A robot's inspection camera, thermal camera and lamp are fixed to this one part, and the wrist holds it from behind.

Datum: centre of the head in plan, x across, y backward.
- Wrist adapter: flat upright face at y 38, with two countersunk M5 × 20 screws at x ±24 that reach 10 mm past it.
- Inspection camera on top: M4 threads at x 0, y ±16.
- Thermal camera and lamp below: M4 threads at x ±41, y −22 and 2.
- Case on top: 132 × 74 mm, M3 threads at ±59.5, ±24.
- Cable conduit from below at (−41, 26): fitting with an M16 × 1.5 thread, 10 mm long.
- Video lead: a 10 mm way at (46, 26).
- Load: 4 kg in all, at the centre.
- The cameras must keep their aim to one another. 50 a year.

The three instruments share two faces, so a single flat plate keeps them level with one another. It doesn't aim them sideways: the M4 screws have 0.5 mm of play in their 4.5 mm holes, which lets the inspection camera turn by 0.9° over the 32 mm between its screws, and the thermal camera and the lamp by 1.2° over 24 mm. Each is therefore set square to the plate's front edge before its screws are tightened. A folded sheet would be lighter, but has no edge to thread.

That edge decides the thickness. At 12 mm, the two M5 holes in the rear edge keep 3.5 mm of metal above and below, and the conduit fitting's 10 mm thread is fully engaged. The edge holes are tapped 12 mm deep for the 10 mm that the screws reach.

The load's moment at the rear face is 4 × 9.81 × 0.038 = 1.5 N m. It pries over half the plate's thickness, 6 mm, so it pulls on the two screws with about 250 N together.

The outline is 132 × 76 mm with 5 mm corners, as wide as the case and 1 mm longer at each end. It is milled from 6061 plate, drilled and tapped.

The model, in build123d:

```python
"""Head tray."""

from functools import cache
from typing import NamedTuple
from build123d import *

SIDES = (-1, 1)
PITCH = {2: 0.4, 3: 0.5, 4: 0.7, 5: 0.8, 6: 1.0, 8: 1.25, 16: 1.5}
CLEAR = {3: 3.4, 4: 4.5, 5: 5.5, 6: 6.6, 8: 9.0}
TOOL_PCD = 50
TRAY_W, TRAY_L, TRAY_T = 132, 76, 12
CASE_SCREWS = (59.5, 24)
POD_X = 41
LEAD_WAY_D = 10


class Bore(NamedTuple):
    """A drilled hole: its mouth, its way in, the finished diameter and the depth at that diameter."""
    at: tuple
    along: tuple
    d: float
    depth: float
    tapped: bool = False
    sink: float = 0
    reamed: bool = False

    @property
    def drill_d(self):
        return self.d - PITCH[self.d] if self.tapped else self.d

    @property
    def drill_depth(self):
        return self.depth + 3 * PITCH[self.d] if self.tapped else self.depth


def four(x, y, centre=(0, 0)):
    return [(centre[0] + i * x, centre[1] + j * y) for i in SIDES for j in SIDES]


def tapped(points, z, size, depth, way=-1):
    return [Bore((x, y, z), (0, 0, way), size, depth, True) for x, y in points]


def tapped_through(points, thickness, size):
    return tapped(points, thickness, size, thickness + 2 * PITCH[size])


def clear(points, z, size, depth, way=-1, sink=0):
    return [Bore((x, y, z), (0, 0, way), CLEAR[size], depth, sink=sink) for x, y in points]


@cache
def drill_shape(bore):
    r, core = bore.d / 2, bore.drill_d / 2
    mouth = [(bore.sink / 2, -1), (bore.sink / 2, 0), (r, bore.sink / 2 - r)] if bore.sink else [(r, -1)]
    run_out = [(core, bore.depth), (core, bore.drill_depth)] if bore.tapped else []
    with BuildPart() as shape:
        with BuildSketch(Plane.XZ):
            Polygon((0, -1), *mouth, (r, bore.depth), *run_out, (0, bore.drill_depth + 0.6 * core), align=None)
        revolve(axis=Axis.Z)
    return shape.part


def drilled(bores):
    """Drills the part that is being built."""
    add([Plane(b.at, z_dir=b.along).location * drill_shape(b._replace(at=(), along=())) for b in bores], mode=Mode.SUBTRACT)


TRAY_SCREWS = [(side * (TOOL_PCD / 2 - 1), 0) for side in SIDES]
CAMERA_SCREWS = [(0, -16), (0, 16)]
POD_SCREWS = [(side * POD_X, y) for side in SIDES for y in (-22, 2)]
CONDUIT_WAY, CONDUIT_THREAD, VIDEO_WAY = (-41, 26), 16, (46, 26)  # ways for the camera's leads
TRAY_BORES = [*[Bore((x, TRAY_L / 2, TRAY_T / 2), (0, -1, 0), 5, 12, True) for x, _ in TRAY_SCREWS],
              *clear(four(*CASE_SCREWS), TRAY_T, 3, TRAY_T + 1), *clear(CAMERA_SCREWS + POD_SCREWS, TRAY_T, 4, TRAY_T + 1),
              Bore((*VIDEO_WAY, TRAY_T), (0, 0, -1), LEAD_WAY_D, TRAY_T + 1), *tapped_through([CONDUIT_WAY], TRAY_T, CONDUIT_THREAD)]

with BuildPart() as tray:
    with BuildSketch():
        RectangleRounded(TRAY_W, TRAY_L, 5)
    extrude(amount=TRAY_T)
    drilled(TRAY_BORES)

result = tray.part
```
